- Joins a drone's carbon arm tube to the pod that holds two motors, one above the other.
- Datum: the rotor axis; distances run inward along the arm.
- The tube is 35 mm outside and 32 inside. It ends at 61 mm and has a 6 mm cross hole at 73 mm, parallel to the rotor axis.
- The pod is two halves, upper and lower, that close on a 30 mm round seat from 58 to 35 mm. Each half has a 3 mm dowel at 50 mm, whose tip stands 13 mm from the arm's axis.
- Cables: a bundle 12.2 mm across passes through. Its rubber seal snaps into an 18 mm hole in a 1.5 mm wall, and must shut the tube off from the pod.
- Load: 96 N of thrust at the rotor axis.
- Rotor and fold axes must stay square to each other.
- 480 a year, used in spray.

Nearly every face is round about one axis, so I turn it from 6061-T6 and drill the cross holes afterwards.

The tube end is a 40 mm sleeve bored to 35.1 mm, which leaves 0.05 mm all round for epoxy. It grips 36 mm of tube, about one diameter. A 6 mm cross hole matches the tube's, so a cross tube and bolt keep the angle even if the bond creeps; 10 mm spot faces seat head and nut.

The pod end is a 30 mm spigot with a 24 mm bore. Its 3 mm wall gives each dowel 2 mm of hold in a 3.1 mm hole, and that sets the rotor axis. Bending is small: 96 N × 58 mm over 1,565 mm³ is 3.6 MPa.

A 1.5 mm web with an 18 mm hole closes the spigot's end and takes the cable seal. That alone wouldn't shut the tube off from the pod: the dowel holes go right through the wall on the tube's side of the seal, and leave a gap of 0.05 mm round each dowel, through which water could creep along the seat into the pod. So both holes are filled with silicone just before the pod is closed; each dowel pushes into it, and the surplus caps its tip inside the bore. I choose a neutral-cure grade, which gives off no acid to corrode the pod's contacts. It cures for a day before the drone gets wet, and is renewed whenever the pod has been opened.

The part in CadQuery (millimetres):

```python
"""Tip sleeve. A web at the spigot's end carries the harness's seal."""

import cadquery as cq

LEAD_IN = 0.5
KEY_HOLE = 3.1
GROMMET_D = 18
BAY_WALL = 1.5
SLEEVE_D, SLEEVE_BORE = 40, 35.1
SPOT_D, SPOT_DEPTH = 10, 0.5
CROSS_D = 6
TIP_START, TIP_SEAT, TIP_BOLT = -97, -61, -73             # from the rotor axis
TIP_GROOVE, TIP_GROOVE_W, TIP_GROOVE_DEPTH = -82, 1.5, 0.5
SPIGOT_D, SPIGOT_BORE, SPIGOT_END = 30, 24, -39
POD_SPLIT = 0.2
BOSS_X = -58
CLAMP_X = -50


def sleeve_section(*points):
    """The (x, radius) outline of a round piece that lies along the arm."""
    return cq.Workplane("XY").polyline(points).close()


r, inner, spigot, hole, web = SLEEVE_D / 2, SLEEVE_BORE / 2, SPIGOT_D / 2, SPIGOT_BORE / 2, SPIGOT_END - BAY_WALL
sleeve = sleeve_section(
    (TIP_START, inner + LEAD_IN), (TIP_START + LEAD_IN, inner), (TIP_SEAT, inner), (TIP_SEAT, hole), (web, hole),
    (web, GROMMET_D / 2), (SPIGOT_END, GROMMET_D / 2),
    (SPIGOT_END, spigot - LEAD_IN), (SPIGOT_END - LEAD_IN, spigot), (BOSS_X - POD_SPLIT, spigot), (BOSS_X - POD_SPLIT, r),
    (TIP_START + LEAD_IN, r), (TIP_START, r - LEAD_IN),
).revolve(360, (0, 0, 0), (1, 0, 0))

groove = (
    cq.Workplane("YZ", origin=(TIP_GROOVE, 0, 0))
    .circle(SLEEVE_D)
    .circle(r - TIP_GROOVE_DEPTH)
    .extrude(TIP_GROOVE_W)
)
spot = cq.Workplane("XY", origin=(TIP_BOLT, 0, r - SPOT_DEPTH)).circle(SPOT_D / 2).extrude(SPOT_DEPTH)
cross = cq.Workplane("XY", origin=(TIP_BOLT, 0, 0)).circle(CROSS_D / 2).extrude(r, both=True)
# through both walls; silicone seals each dowel in its hole
key = cq.Workplane("XY", origin=(CLAMP_X, 0, 0)).circle(KEY_HOLE / 2).extrude(r, both=True)

result = sleeve.cut(groove).cut(spot).cut(spot.mirror("XY")).cut(cross).cut(key)
```
